Between a thruster's inner lip seal and its rear ball bearing there is a 3 mm gap, and the seal needs a firm back there. The housing bore is 22 mm at the bearing and steps to 18 mm at the seal; the shaft is 8 mm in the gap, but its 10 mm journal ends level with the bearing's rear face, and the bearing's outer ring offers a flat from 18 mm outward. At 150 m the sea pushes the 18 mm seal toward the bearing with about 310 N while the shaft turns at 5,000 rpm. The space is greased and normally dry, and 180 pieces are needed a year.

The push has to reach the bearing's outer ring without touching anything that turns. A ring turned from aluminium bar and faced on both sides does this; there is no sea water here to call for more.

It is 21.9 mm across and fills the 3 mm gap. The 8.6 mm bore clears the shaft by 0.3 mm all round, so the seal's back is supported almost to the shaft.

On the bearing side the middle is cut back by 0.6 mm, out to 16.8 mm diameter, and slopes up to full thickness at 18 mm. Without that relief the washer would rub on the journal's end and the inner ring. The remaining rim bears on about 95 mm², so 310 N gives some 3.3 MPa. The outer edges have 0.4 mm chamfers.

The part in CadQuery (millimetres):

```python
"""Seal washer. z runs along the shaft toward the propeller, from the nose end of the thruster's tube: the bearing side is at z = 186, the seal side at 189."""

import cadquery as cq

SLIP = 0.1  # play across a spigot, taken off the shaft
BEARING_R, BEARING_W, BEARINGS_AT = 11, 6, (166, 180)  # 6900
LIP_SEALS_AT = (189, 199)

RING_R = BEARING_R - SLIP / 2
WASHER_FROM, WASHER_BORE, WASHER_RELIEF, OUTER_RING_R = BEARINGS_AT[1] + BEARING_W, 8.6, 0.6, 9
CHAMFER = 0.4

ring = (
    cq.Workplane("XZ")
    .polyline([
        (WASHER_BORE / 2, WASHER_FROM + WASHER_RELIEF),
        (OUTER_RING_R - WASHER_RELIEF, WASHER_FROM + WASHER_RELIEF),
        (OUTER_RING_R, WASHER_FROM),
        (RING_R - CHAMFER, WASHER_FROM),
        (RING_R, WASHER_FROM + CHAMFER),
        (RING_R, LIP_SEALS_AT[0] - CHAMFER),
        (RING_R - CHAMFER, LIP_SEALS_AT[0]),
        (WASHER_BORE / 2, LIP_SEALS_AT[0]),
    ])
    .close()
    .revolve(360, (0, 0, 0), (0, 1, 0))
)

result = ring
```
